- Service cover on the long rear side of a vacuum pump's cabinet. It comes off yearly for the oil change, while the roof and the vacuum line above stay on.
- Measured from the cabinet's centre at the floor, x lengthwise:
  - It rests against faces at y 113, with M4 threads at x/z ±195/172. Two more M4 threads, at ±160/32, are in a face at y 112.6.
  - End frames leave x ±201 free above z 60, and ±180 below z 39, with a slope between.
  - The roof's underside is at z 272. Its lip hangs down outside this cover to z 262, with its inner face at y 115.4.
  - Ledges for the upper screws stand just inside y 113, beyond x ±187, up to z 267.
  - Electronics reach out to y 104.
- 1,000 a year; opened with a tool only.

With the roof fixed, this cover can only leave downward: its foot swings out, and its top then drops from behind the lip. So it has no screws along the top, and the highest two sit 99 below the upper edge.

That free edge would be floppy in plain 2 mm sheet. It is folded inward by 9, which stiffens it and still stays 2 clear of the electronics. The fold stops at x ±183. If it ran the full width, it would land on the screw ledges after dropping 2 mm, and the cover needs 9 to clear the lip.

The top is at z 271, 1 under the roof, and the outer face is 0.4 inside the lip. The lower corners are clipped along the end frames with a seam of 0.4 lengthwise, which is 0.28 square to the slope.

Laser cutting and bending suit 1,000 a year without special tools, and DC01 folds cleanly. Exposed edges are broken by 0.3, as the cover is handled at every service. That includes the fold's two ends, at x ±183: the roof hides them in use, but a hand meets them once the cover is off, and left as cut they would be sharp.

The part in CadQuery (millimetres):

```python
"""Rear cover."""

import cadquery as cq

SIDES = (-1, 1)
CLEAR = {3: 3.4, 4: 4.5, 5: 5.5, 6: 6.6, 8: 9}
LENGTH, HEIGHT = 450, 275
WIDTH = 230
FRAME_T = 2
FRAME_W = 24
GUSSET_W, GUSSET_LOW, GUSSET_HIGH = 45, 39, 60
END_X = LENGTH / 2
INNER_Y = WIDTH / 2 - FRAME_T
COVER_T, COVER_R, COVER_Z, SEAM = 2, 1.5, 23, 0.4  # the same sheet as the roof, which must bear a hand that leans on it
COVER_X, COVER_DROP = END_X - FRAME_W - SEAM, 1  # the roof's top lies a little under the end frames'
COVER_TOP = HEIGHT - COVER_DROP
COVER_HIGH, COVER_LOW = (195, 172), (160, 32)  # screws: from the middle, above the floor
FOLD_W, FOLD_X, FOLD_TOP = 9, 183, COVER_TOP - COVER_T - 1  # stiffens the rear cover's top edge
EDGE = 0.3


def rear_cover_sheet():  # it swings out at the bottom and drops from under the roof's lip
    outer, bend = INNER_Y + COVER_T, COVER_R + COVER_T
    clip, bend_z = END_X - GUSSET_W - SEAM, FOLD_TOP - bend

    # the flat sheet, its corners clipped to the gussets, with its four screw holes
    sheet = (
        cq.Workplane("XZ", origin=(0, outer, 0))
        .polyline([
            (-clip, COVER_Z), (clip, COVER_Z), (clip, GUSSET_LOW), (COVER_X, GUSSET_HIGH),
            (COVER_X, bend_z), (-COVER_X, bend_z), (-COVER_X, GUSSET_HIGH), (-clip, GUSSET_LOW),
        ])
        .close()
        .pushPoints([(e * x, z) for x, z in (COVER_HIGH, COVER_LOW) for e in SIDES])
        .circle(CLEAR[4] / 2)
        .extrude(COVER_T)
        .faces("|Y").edges("%LINE").chamfer(EDGE)
    )

    # the folded top edge, rooted in the sheet above the clipped corners
    fold = (
        cq.Workplane("YZ", origin=(-FOLD_X, 0, 0))
        .moveTo(INNER_Y, GUSSET_HIGH)
        .lineTo(outer, GUSSET_HIGH)
        .lineTo(outer, bend_z)
        .tangentArcPoint((outer - bend, FOLD_TOP), relative=False)
        .lineTo(outer - FOLD_W, FOLD_TOP)
        .lineTo(outer - FOLD_W, FOLD_TOP - COVER_T)
        .lineTo(INNER_Y - COVER_R, FOLD_TOP - COVER_T)
        .tangentArcPoint((INNER_Y, bend_z), relative=False)
        .close()
        .extrude(2 * FOLD_X)
        .faces("<Y").edges("|X").chamfer(EDGE)
        .faces("|X").edges().chamfer(EDGE)  # the fold's ends
    )
    # both have their edges broken already, so that the breaks meet in the corners at the fold's ends
    return sheet.union(fold)


result = rear_cover_sheet()
```
